Needed: 80 a year, two for each tracked robot. They are the side walls of a welded steel tail that holds the track tensioners.

Measured from the pivot of the tensioner's crank:
- The pivot is a 25 mm pin through the wall, loaded with 9.6 kN at peak track pull. Both walls' pins must be in line.
- A stop screw M10 stands 42 mm behind, at the same height.
- The tail's front plate ends 367 mm ahead and reaches from 110 mm below to 40 mm above.
- A cross plate, 282 to 292 mm ahead and of the same height, takes the tensioner's spring force 73 mm below the pivot.
- The end plate begins 92 mm behind. The top plate lies 40 mm above.
- The idler's axle, 40 mm thick, crosses beneath, 162 mm below the pivot.
- Mud, water and stones.

The wall ties four plates together and carries one heavily loaded pin. A flat laser-cut plate of S235 does that and welds easily. At 8 mm thick, the pin bears on 25 × 8 = 200 mm², so 9.6 kN makes 48 MPa.

The front is 150 mm deep, because the front plate and the cross plate need welding over their full height where the spring pushes. Behind them that depth has no work to do. The lower edge slopes up to 40 mm below the pivot, which leaves an 80 mm deep arm and about 100 mm of free height over the idler's axle. The corners of the slope are rounded to 30 mm so that no notch sits in the loaded edge.

Welding pulls the walls out of line, so the pivot holes are reamed together afterwards. The stop's hole is tapped M10 straight into the plate. A 13.5 mm hole sits near the lower front corner. Nothing bolts to it or passes through it, so it should come out of the drawing before the plates are cut.

The part in CadQuery (millimetres):

```python
"""Tail cheek, drawn where it stands along the robot: x runs to the robot's left from the plate's middle, y to the rear and z up. The crank's pivot lies at y = 612, z = 295."""

import cadquery as cq

CLEAR = {3: 3.4, 4: 4.5, 5: 5.5, 6: 6.6, 8: 9, 10: 11, 12: 13.5, 16: 17.5, 20: 22}  # ISO 273 medium
SPROCKET = (-625, 320)  # y, z
NOSE_R = 135
HULL_FLOOR = SPROCKET[1] - NOSE_R
HULL_REAR = 235
IDLER = (612, 133)
IDLER_PIVOT = (IDLER[0], 295)
SHAFT_PIN_D = 25
IDLER_STOP = (IDLER_PIVOT[0] + 42, IDLER_PIVOT[1])
TAIL_T = 8
TAIL_FRONT_T = 10
TAIL_END = 704
TAIL_TOP = 335
CHEEK_HOLE = (277, 208)
FLANK = "YZ"  # sketches in y and z, facing left

front = HULL_REAR + TAIL_FRONT_T
cheek = (
    cq.Workplane(FLANK)
    .polyline([(front, HULL_FLOOR), (410, HULL_FLOOR), (560, 255), (TAIL_END, 255), (TAIL_END, TAIL_TOP), (front, TAIL_TOP)])
    .close()
    .pushPoints([IDLER_PIVOT]).circle(SHAFT_PIN_D / 2)  # reamed in line after welding
    .pushPoints([IDLER_STOP]).circle(10 / 2)
    .pushPoints([CHEEK_HOLE]).circle(CLEAR[12] / 2)
    .extrude(TAIL_T / 2, both=True)
)

# the two bends of the lower edge
cheek = (
    cheek.edges("|X")
    .edges(cq.selectors.BoxSelector((-TAIL_T, 400, HULL_FLOOR - 5), (TAIL_T, 570, 260)))
    .fillet(30)
)

result = cheek
```
